This upright web carries the wing of a 35 kg drone into its fuselage. One stands each side of the centre, at x 88, so we need 240 a year.

Coordinates are y from the nose and z from the ground.
- Bulkhead faces at y 504 and 900; each has a slot for a 4 mm thick tab, 24 mm high, centred on z 322.
- A 4 mm deck lies under it with its top at z 288, slotted for 24 mm feet at y 545 and 855.
- Two tubular sleeves pass through at right angles: 42.15 mm diameter at y 640.4, z 360.1, and 22.4 mm at y 737.3, z 356.4. Both are glued in.
- A signal lead crosses at y 694, z 358.
- The roof above is at about z 400 between y 600 and 700.

At 3.8 g each web takes 650 N upward, nearly all at the larger sleeve.

The load is in the plane of the web, so a flat plate suits it: 4 mm plywood, cut by laser.

The big sleeve presses on 42 x 4 mm with 3.9 MPa. It sits about a third of the way along, so the front tab takes 430 N, or 4.5 MPa of shear across 24 x 4 mm if the glue and the deck give no help.

The top edge follows the need. It rises to z 390 over the large sleeve, which leaves about 9 mm of wood above the hole and 10 mm to the roof, and falls to z 350 at both bulkheads. The holes are 0.1 mm over the sleeves, for glue.

Between the sleeves, a 42 x 70 mm window passes the lead and leaves at least 10 mm to each hole. Two 84 x 40 mm slots lighten the ends, with 14 mm or more of wood under them. The feet reach 4 mm down into the deck.

The model, in CadQuery:

```python
"""Beam. Carries both sleeves between the second and third frames; drawn in y and z."""

import cadquery as cq

FIT = 0.1  # play of a sliding tube or pin
WING_AT, INCIDENCE = (0, 878, 344), 2
PLY = 4
TAB = 24
FRAMES = [  # y; windows as width, height, z
    (90, [(130, 90, 240)]), (500, [(240, 76, 234), (146, 84, 348)]), (900, [(200, 94, 223), (140, 90, 350)]),
    (1290, [(90, 26, 260), (80, 16, 303), (110, 46, 364)]), (1520, [(60, 18, 301), (80, 42, 362)])]
DECKS = {"floor": (0, 178, 30), "wing": (1, 284, 60), "rear": (2, 284, 25)}  # the frame ahead, z, x of its tabs
BEAM_TAB_Z = 322
BEAM_FEET = (545, 855)
JOINERS = {"main": (-238, 7.8, 40, 1.5), "rear": (-141, 7.5, 20, 1), "tail": (-175, 0, 12, 2)}  # Y, Z, diameter, wall
SLEEVE_WALL = 1
JOINER_PLAY = {"main": 0.15, "rear": 0.4, "tail": FIT}


def point(place, *xyz):
    return (place * cq.Location(xyz)).toTuple()[0]


WING_PLACE = cq.Location(WING_AT, (1, 0, 0), -INCIDENCE)


def deck_ends(name):
    ahead = DECKS[name][0]
    return FRAMES[ahead][0] + PLY, FRAMES[ahead + 1][0]


def sleeve_d(which):
    return JOINERS[which][2] + JOINER_PLAY[which] + 2 * SLEEVE_WALL


(y0, y1), foot = deck_ends("wing"), DECKS["wing"][1] + PLY
beam = (
    cq.Workplane("XY")
    .polyline([(y0, foot), (y1, foot), (y1, 350), (760, 378), (670, 390), (610, 390), (y0, 350)])
    .close()
    .extrude(PLY)
    .pushPoints([(y0, BEAM_TAB_Z), (y1, BEAM_TAB_Z)])
    .rect(2 * PLY, TAB)
    .extrude(PLY)
    .pushPoints([(y, foot) for y in BEAM_FEET])
    .rect(TAB, 2 * PLY)
    .extrude(PLY)
)
for which in ("main", "rear"):
    sleeve_at = point(WING_PLACE, 0, *JOINERS[which][:2])[1:]
    beam = beam.pushPoints([sleeve_at]).circle((sleeve_d(which) + FIT) / 2).cutBlind(PLY)

window = cq.Sketch().rect(42, 70).vertices().fillet(16).reset()
beam = (
    beam.pushPoints([(693, 340)])
    .placeSketch(window)
    .cutBlind(PLY)
    .pushPoints([(560, 324), (820, 322)])
    .slot2D(84, 40)
    .cutBlind(PLY)
)

result = beam
```
